Under the toe of each foot of a toy robot, a small roller carries the front of the foot. It rolls when the robot goes straight and must skid sideways easily when it turns on the spot. It turns on a fixed steel pin, 2 mm thick, whose axis is 7 mm above the floor, between two bosses 10.6 mm apart. The opening in the sole is about 14 mm long and 11.2 mm wide. The load is at most 4.4 N, indoors on hard floors, with no lubrication. The yearly need is 120,000, two per robot.

Skidding matters more than grip here, so the roller has a hard, plain tread and no tyre. It is moulded in ABS.

The pin's height sets the diameter at 14 mm. A width of 10 mm leaves 0.3 mm at each boss, and a 2.2 mm bore turns freely on the pin.

A solid roller this thick would sink as it cools and lose its roundness. So it is a spool: a rim and a hub, each 1 to 1.5 mm thick, joined by a 1.4 mm web in the middle. The hub runs the full width and takes the side load at the bosses.

The mould parts at the web, and the tread falls by 0.06 mm in radius toward each end, so that both halves release. The gate is on the end of the rim, off the running surface.

The part in CadQuery (millimetres):

```python
"""Roller. The pin's axis, level in the foot, is z here; the origin is on it, in the middle of the width."""

import cadquery as cq

RUN_D = 2.1
ROLLER_D = 14
ROLLER_W = 10
SPOOL_WEB = 1.4  # thickness of the web between hub and rim

d = ROLLER_D
w = ROLLER_W
bore = RUN_D + 0.1

r, web = d / 2, SPOOL_WEB / 2
roller = (
    cq.Workplane("XZ")
    .polyline([(bore / 2, -w / 2), (2.1, -w / 2), (2.2, -web), (r - 1.5, -web), (r - 1.4, -w / 2), (r - 0.06, -w / 2), (r, 0),
               (r - 0.06, w / 2), (r - 1.4, w / 2), (r - 1.5, web), (2.2, web), (2.1, w / 2), (bore / 2, w / 2)])
    .close()
    .revolve(360, (0, 0), (0, 1))
)

result = roller
```
